Pairs of flat links in a hand exoskeleton's finger linkages need a pivot. Each link is 2.5 mm thick with a reamed 3.0 mm hole, and the two lie with 0.2 mm between them. They are aluminium or fibre laminate, swing slowly and get no oil. Take 200 N across the joint as the worst case, when a patient clenches a finger against the drive. The joint must come apart for repair with hand tools, and its visible side should be smooth, because sleeves and fingers brush past. One device has 14 of them, which makes 280 a year.

A headed pin with a spring clip is the simplest joint that comes apart again. DIN 6799 clips of size 2.3 suit a 3 mm shank and pull off with pliers, where a rivet would have to be drilled out.

The shank is 2.93 mm, so it turns freely in the 3.0 mm holes. The links carry the 200 N in planes 2.7 mm apart, which bends the pin with 200 × 2.7 / 2 = 270 N mm. Its section modulus is 2.5 mm³, so the stress is about 110 MPa, well within stainless 303. The clip's groove is 2.3 mm across, but it lies beyond both links and takes none of this.

From head to groove is 5.3 mm, against 5.0 mm of links, so they can't bind. The flat head is 7 mm wide and 1.2 mm high with a 0.5 mm chamfer, smooth to the touch. Turning from bar makes head, shank and groove in one clamping.

CAD program (CadQuery, mm):

```python
"""Link pin."""

import cadquery as cq

CHAMFER = 0.3  # lead-in on turned pieces
LINK_T = 2.5
PIN_D, PIN_HEAD, PIN_HEAD_T, HEAD_CHAMFER = 2.93, 7, 1.2, 0.5
CLIP_GROOVE, CLIP_W, PIN_END = 2.3, 0.65, 0.75  # DIN 6799 2.3
PIN_GRIP = 2 * LINK_T + 0.3


def journal(length):
    """Half section of a journal that hangs from z = 0, with the groove for a DIN 6799 2.3 clip."""
    r, groove, end = PIN_D / 2, CLIP_GROOVE / 2, -length - CLIP_W - PIN_END
    return [(0, end), (r - CHAMFER, end), (r, end + CHAMFER), (r, -length - CLIP_W), (groove, -length - CLIP_W), (groove, -length), (r, -length), (r, 0)]


points = journal(PIN_GRIP) + [(PIN_HEAD / 2, 0), (PIN_HEAD / 2, PIN_HEAD_T - HEAD_CHAMFER), (PIN_HEAD / 2 - HEAD_CHAMFER, PIN_HEAD_T), (0, PIN_HEAD_T)]

result = cq.Workplane("XZ").polyline(points).close().revolve(360, (0, 0), (0, 1))
```
